A rover's wheel has to be joined to its gearmotor shaft, with the rim's disc well outboard. Distances run outward from the body's side plate, which stands still.

1. Shaft: 8 mm, ending at 19.5 mm; a flat, 3 mm from the axis, runs over its last 18 mm.
2. Rim: glass-filled nylon, hexagon socket 17.1 mm across flats and 10 mm deep. Its disc, 3 mm thick with a 12.4 mm hole, has its inner face at 76 mm.
3. Wheel screw: M12 x 16 over a 2.5 mm spring washer, tightened to 6 N m.
4. Tyre: 158 x 80 mm, from 19.5 mm outward. Inside the rim there is room for 50 mm diameter up to the socket.
5. Loads: 1.88 N m of torque; 52.5 N upward and 52.5 N sideways at the tread.
6. The joint to the shaft must be reachable with the wheel on.
7. Mud and water; 2,000 a year.

From 1 mm off the side plate to the disc at 76 mm makes a hub 75 mm long. It is turned from 6061-T6 bar in two chuckings, the hexagon is milled, and the piece is anodised.

The shaft end has a collar 26 mm across and 18 mm long. It ends at 19 mm, just short of the tyre, so a long key reaches its two M3 set screws. They bear on the flat 9 mm apart, which stops the hub rocking. At the peak torque each takes 1,880 / (2 x 1) = 940 N at the edge of its 2 mm point; this is to be tested.

The hexagon is 16.9 mm across flats, 0.2 mm under the socket, and 12 mm long. That is 2 mm more than the socket, so the disc seats on the hub's end. The M12 thread is 14 mm deep for 10.5 mm of screw.

Between them the hub narrows to 16 mm round a 10.2 mm bore, which saves weight. Bending there is 5,900 / 336 = 18 MPa.

CAD program (FreeCAD, mm):

```python
"""Hex hub. z runs outward from the motor's end, which lies 1 mm off the side plate; the flat of the shaft faces +x."""

import math
import FreeCAD as App
import Part
from FreeCAD import Vector

TRACK = 360
FRAME_W = 241
M3 = 3
SHAFT_D = 8
SHAFT_OUT = 28
PAD_T = 8.5
MOTOR_X = FRAME_W / 2 - PAD_T
DISC_Z = 19.5
DISC_T = 3
HUB_AF = 16.9
M12 = 12
HUB_GAP = 1  # between side plate and hub
HUB_L = TRACK / 2 + DISC_Z - DISC_T - FRAME_W / 2 - HUB_GAP  # to the face that the rim seats on
HUB_D, COLLAR_D, COLLAR_L, HEX_L = 20, 26, 18, 12  # the set screws end flush in the collar
WAIST_D, WAIST_RAMP = 16, 5
HUB_BORE_L = MOTOR_X + SHAFT_OUT - FRAME_W / 2 - HUB_GAP
SET_SCREW_Z = (4.5, 13.5)
VENT_D, CORE_D, CORE_L, M12_THREAD = 6, 10.2, 50, 14
DRAFT = 1


def lean(height, degrees=DRAFT):
    """Height times the angle's tangent; here the depth of the cone that the drill's point leaves."""
    return height * math.tan(math.radians(degrees))


outside = [
    (COLLAR_D / 2 - 0.5, 0),
    (COLLAR_D / 2, 0.5),
    (COLLAR_D / 2, COLLAR_L),
    (WAIST_D / 2, COLLAR_L + (COLLAR_D - WAIST_D) / 2),
    (WAIST_D / 2, HUB_L - HEX_L - WAIST_RAMP - 2),
    (HUB_D / 2, HUB_L - HEX_L - 2),
    (HUB_D / 2, HUB_L - 1),
    (HUB_D / 2 - 1, HUB_L),
]
inside = [
    (M12 / 2, HUB_L),
    (M12 / 2, HUB_L - M12_THREAD),
    (CORE_D / 2, HUB_L - M12_THREAD),
    (CORE_D / 2, HUB_L - CORE_L),
    (VENT_D / 2, HUB_L - CORE_L - lean((CORE_D - VENT_D) / 2, 20)),
    (VENT_D / 2, HUB_BORE_L),
    (SHAFT_D / 2, HUB_BORE_L),
    (SHAFT_D / 2, 0.5),
    (SHAFT_D / 2 + 0.5, 0),
]
points = [Vector(r, 0, z) for r, z in outside + inside]
section = Part.Face(Part.makePolygon(points + points[:1]))
hub = section.revolve(Vector(0, 0, 0), Vector(0, 0, 1), 360)

hex_r = HUB_AF / 2 / math.cos(math.radians(30))
corners = [
    Vector(hex_r * math.cos(math.radians(a)), hex_r * math.sin(math.radians(a)), HUB_L - HEX_L)
    for a in range(30, 390, 60)
]
hexagon = Part.Face(Part.makePolygon(corners + corners[:1])).extrude(Vector(0, 0, HEX_L))
ring = Part.makeCylinder(HUB_D, HEX_L, Vector(0, 0, HUB_L - HEX_L)).cut(hexagon)
hub = hub.cut(ring)

# set screws
for z in SET_SCREW_Z:
    hub = hub.cut(Part.makeCylinder(M3 / 2, COLLAR_D, Vector(0, 0, z), Vector(1, 0, 0)))

result = hub.removeSplitter()
Part.show(result)
```
